A drone's camera head tilts between a motor on one side and this part on the other, which holds the idle bearing and limits the tilt. Heights count outward from the head's flat side: three M2 screws on a 15 mm circle, the first pointing forward, stand out 2.7 mm; the bearing, 13 mm across and 5 mm wide, must lie from 4 to 9 mm; the fixed fork begins at 10 mm, but the tips of its own three M2 screws, 7.5 mm from the axis, reach in to 9.4 mm. From the fork a 2 mm stop pin reaches in to 6 mm, 8.7 mm from the axis and, seen from the fork, 60° anticlockwise from the first screw when the head is level; seen from there too, the head must turn 60° anticlockwise and 135° clockwise and be stopped soon after, against 0.04 N m. Two thin leads pass along the axis; outdoors, 3,000 a year.

Seat and outside are turned in one chucking in 6061, and the foot is faced in a second. A black anodised surface suits the visible outside.

The ring is 22 mm across and 9 mm high, which leaves 1 mm to the fork and 0.4 mm to the tips of its screws. Its 13.02 mm seat is 5 mm deep; the bearing is bonded in and rests on a 4 mm floor. The 10 mm bore passes the leads and supports only the bearing's outer ring.

The stop is a groove 2.5 mm wide and 3.3 mm deep, milled into the outer face on the pin's circle. The pin enters it by 3 mm. The groove's end centres lie 205° apart: the 195° of travel and 5° more at each end; the pin's play in the groove adds under 2°. The motor's 0.04 N m puts only 4.6 N on the pin.

Groove and screw threads share nearly the same radius. The threads are therefore 3.35 mm deep, which leaves about 1.3 mm between the drill's point and the groove's floor. The bearing seat comes closer: its corner is only 0.2 mm from the edge of each drilled hole, so neither drill nor tap may go deeper.

The model, in CadQuery:

```python
"""Pitch trunnion. The head's idle end; it carries the bearing, and a groove for the stop pin."""

import math
import cadquery as cq


def sin(angle):
    return math.sin(math.radians(angle))


def cos(angle):
    return math.cos(math.radians(angle))


def tan(angle):
    return math.tan(math.radians(angle))


def polar(radius, angle):
    return radius * cos(angle), radius * sin(angle)


GIMBAL_MOTOR_D = 22
GIMBAL_SCREWS = [polar(7.5, angle) for angle in (0, 120, 240)]
BEARING_686 = (6, 13, 5)
TRUNNION_L = 9
TRUNNION_BORE = 10
TRUNNION_SEAT_D = BEARING_686[1] + 0.02
TRUNNION_THREAD = (3.35, 3.9)
PITCH_RANGE = (-135, 60)
OVERTRAVEL = 5
PITCH_STOP = (8.7, 60)
STOP_GROOVE = (2.5, 3.3)


def revolved(profile):
    """A solid of revolution from (radius, height) corners about the z axis."""
    return cq.Workplane("XZ").polyline(profile).close().revolve(360, (0, 0, 0), (0, 1, 0))


def stop_groove_angles():
    """Where the stop pin stands in the trunnion at both ends of its travel."""
    return PITCH_STOP[1] - PITCH_RANGE[1] - OVERTRAVEL, PITCH_STOP[1] - PITCH_RANGE[0] + OVERTRAVEL


r, seat = GIMBAL_MOTOR_D / 2, TRUNNION_SEAT_D / 2
floor = TRUNNION_L - BEARING_686[2]
trunnion = revolved([
    (TRUNNION_BORE / 2, 0),
    (r, 0),
    (r, TRUNNION_L - 0.3),
    (r - 0.3, TRUNNION_L),
    (seat + 0.3, TRUNNION_L),
    (seat, TRUNNION_L - 0.3),
    (seat, floor),
    (TRUNNION_BORE / 2, floor),
])

# M2 thread, then the tap drill ending in its point
thread, depth = TRUNNION_THREAD
screw_hole = revolved([
    (0, -0.1),
    (1, -0.1),
    (1, thread),
    (0.8, thread),
    (0.8, depth),
    (0, depth + 0.8 / tan(59)),
])
for x, y in GIMBAL_SCREWS:
    trunnion = trunnion.cut(screw_hole.translate((x, y, 0)))

first, last = stop_groove_angles()
middle = (first + last) / 2
inner, outer = PITCH_STOP[0] - STOP_GROOVE[0] / 2, PITCH_STOP[0] + STOP_GROOVE[0] / 2
groove = (
    cq.Workplane("XY", origin=(0, 0, TRUNNION_L))
    .moveTo(*polar(outer, first))
    .threePointArc(polar(outer, middle), polar(outer, last))
    .tangentArcPoint(polar(inner, last), relative=False)
    .threePointArc(polar(inner, middle), polar(inner, first))
    .tangentArcPoint(polar(outer, first), relative=False)
    .close()
    .extrude(-STOP_GROOVE[1])
)

result = trunnion.cut(groove)
```
